- Needed: a cover that seals an electronics bay against grinding dust and carries the bay's outgoing connector.
- Datum: the bay's centre, on the flat face that the cover lies on; x along the bay's length, y across.
- Bay opening: 92 x 44 mm.
- Seal: an O-ring of 2 mm cord in a groove of the bay's face, 1.6 mm deep, whose outer edge measures 99.5 x 51.5 mm.
- M4 threads in the bay's face at x = ±46, y = ±27.
- Connector: M12 panel plug with an M16 x 1.5 mounting thread 5 mm long, centred at (30, -9). It is plugged and unplugged by hand.
- The face offers 109 mm along x.
- 50 a year.

The O-ring stands 0.4 mm out of its groove and must be pressed evenly all round, so the lid has to be flat and stiff between four corner screws. A 5 mm plate of 6061-T6, milled and anodised, does that. Its sealing face is milled flat in the second set-up.

The same 5 mm gives the connector's M16 x 1.5 thread three full turns, so the plug screws straight into the lid without a nut inside the bay.

At 104 x 64 mm the lid covers the groove's outer edge by 2.25 mm at the ends and 6.25 mm along the sides, and stays inside the 109 mm face. The 4.5 mm screw holes then have 2.75 mm of metal to the nearest edge. The corners have a 5 mm radius. Closed, the cord is squeezed from 2 to 1.6 mm, or 20 %.

The part in CadQuery (millimetres):

```python
"""Board lid."""

import cadquery as cq

SIDES = (-1, 1)  # near, far
CLEAR = {3: 3.4, 4: 4.5, 6: 6.6, 8: 9}


def four(u, v):
    return [(a * u, b * v) for a in SIDES for b in SIDES]


LID_W, LID_H, LID_T, SENSOR_PLUG_AT = 104, 64, 5, (30, -9)
LID_SCREWS = four(46, 27)

lid = (
    cq.Workplane("XY")
    .box(LID_W, LID_H, LID_T, centered=(True, True, False))
    .edges("|Z")
    .fillet(5)
    .faces(">Z")
    .workplane(origin=(0, 0, LID_T))
    .pushPoints(LID_SCREWS)
    .hole(CLEAR[4])
    .pushPoints([SENSOR_PLUG_AT])
    .hole(16)  # M16 x 1.5 for an M12 panel plug
)

result = lid
```
